- Side plate of a walking robot's lower leg; two of them, 29 mm apart, hold the knee servo at the top and the foot at the bottom.
- Measured from the knee axis, x down the shin:
  - servo lugs, M2.5, at x = 4 and 26, y ±15; between them a raised cover, 22 mm wide, reaches x = 31;
  - two M3 spacers, 6.35 mm across, at x = 43 and 75, y = 0;
  - the foot's tongue, 23 mm wide, from x = 130 to a shoulder at x = 150, with pilots for 2.2 mm thread-forming screws at x = 135, y ±7.
- The leg's cable passes the servo and runs down one side; it has to be tied on the way.
- A stalled knee gives 2.5 N m, or 14 N across the sole at x = 174, shared by both plates. A stalled hip, also 2.5 N m, puts up to 24 N on the sole, square to the plates: in the walk the foot comes within 103 mm of the hip's upright axis.
- The robot makers need 60 a year.

Swinging mass costs servo torque, so the plate is thin and has large windows: 1.52 mm 6061-T6, laser-cut and tumbled.

The top is a fork, 37 mm wide, whose 23 mm gap clears the servo's cover by 0.5 mm on each side. From x = 36 the plate tapers to 26 mm at the foot, where it ends on the shoulder.

Two windows leave rails 4.5 mm wide. The longer one is 46.5 mm. There the 14 N across the sole is shared by four rails, and each bends over half the window: 3.6 N × 23 mm / 5.1 mm³ = 16 MPa. The 24 N square to the plates bend the rails the thin way: 6 N × 23 mm / 1.73 mm³ = 80 MPa. The 9 mm bridge between the windows carries the lower spacer.

The rails also serve as anchors for cable ties, and a 3.2 mm hole between the lugs on each prong takes the tie beside the servo. The foot's holes are 2.4 mm, so its screws cut their thread only in the foot.

The part in CadQuery (millimetres):

```python
"""Shin plate."""

import math

import cadquery as cq

SHIN = 174
THIN = 1.52
CLEAR = {2: 2.2, 2.5: 2.7, 3: 3.2, 4: 4.2}
TAPPING_CLEAR = 2.4
LUG_ALONG, LUG_ACROSS = (4, 26), 15  # lug pattern
LUGS = [(x, side * LUG_ACROSS) for x in LUG_ALONG for side in (1, -1)]
FORK_W, FORK_GAP, FORK_DEPTH, FORK_TIP = 37, 23, 31.5, 0.5
FORK_TIE = sum(LUG_ALONG) / 2  # hole for a cable tie between the lugs
SHIN_PLATE_L, SHIN_TAPER_FROM, SHIN_END_W, SHIN_RAIL = 150, 36, 26, 4.5
SHIN_WINDOWS, SHIN_SPACERS = ((47.5, 70.5), (79.5, 126)), (43, 75)
FOOT_SCREW_H = 39
FOOT_SCREW_X = 7


def symmetric(half):
    """A plate that is symmetric about x, from the corners of its left half."""
    corners = half + [(x, -y) for x, y in reversed(half)]
    return cq.Workplane("XY").polyline(corners).close().extrude(THIN)


def fork_gap():
    """What a plate loses where it lies on a servo: the gap for the cover."""
    gap = cq.Workplane("XY").rect(2 * FORK_DEPTH, FORK_GAP).extrude(THIN).edges("|Z").fillet(3)
    lead_in = symmetric([(1 - FORK_TIP, FORK_GAP / 2), (-1 - FORK_TIP, FORK_GAP / 2 + 2)])
    return gap.union(lead_in)


def inside_rail(x):
    return FORK_W / 2 - (FORK_W - SHIN_END_W) / 2 * (x - SHIN_TAPER_FROM) / (SHIN_PLATE_L - SHIN_TAPER_FROM) - SHIN_RAIL


# the taper starts with an arc of radius 100
taper = math.atan2((FORK_W - SHIN_END_W) / 2, SHIN_PLATE_L - SHIN_TAPER_FROM)
reach = 100 * math.tan(taper / 2)
arc_from = SHIN_TAPER_FROM - reach
arc_to = SHIN_TAPER_FROM + reach * math.cos(taper)
arc_to_y = FORK_W / 2 - reach * math.sin(taper)

plate = (
    cq.Workplane("XY")
    .moveTo(SHIN_PLATE_L, SHIN_END_W / 2)
    .lineTo(arc_to, arc_to_y)
    .tangentArcPoint((arc_from, FORK_W / 2), relative=False)
    .lineTo(-FORK_TIP, FORK_W / 2)
    .lineTo(-FORK_TIP, -FORK_W / 2)
    .lineTo(arc_from, -FORK_W / 2)
    .tangentArcPoint((arc_to, -arc_to_y), relative=False)
    .lineTo(SHIN_PLATE_L, -SHIN_END_W / 2)
    .close()
    .extrude(THIN)
    .edges("|Z and >X").fillet(4)
    .edges("|Z and <X").fillet(3)
    .cut(fork_gap())
)
for low, high in SHIN_WINDOWS:
    window = symmetric([(high, inside_rail(high)), (low, inside_rail(low))])
    plate = plate.cut(window.edges("|Z").fillet(5))

result = (
    plate.faces(">Z").workplane(origin=(0, 0, THIN))
    .pushPoints(LUGS)
    .hole(CLEAR[2.5])
    .pushPoints([(x, 0) for x in SHIN_SPACERS] + [(FORK_TIE, LUG_ACROSS), (FORK_TIE, -LUG_ACROSS)])
    .hole(CLEAR[3])
    .pushPoints([(SHIN - FOOT_SCREW_H, side * FOOT_SCREW_X) for side in (1, -1)])
    .hole(TAPPING_CLEAR)
)
```
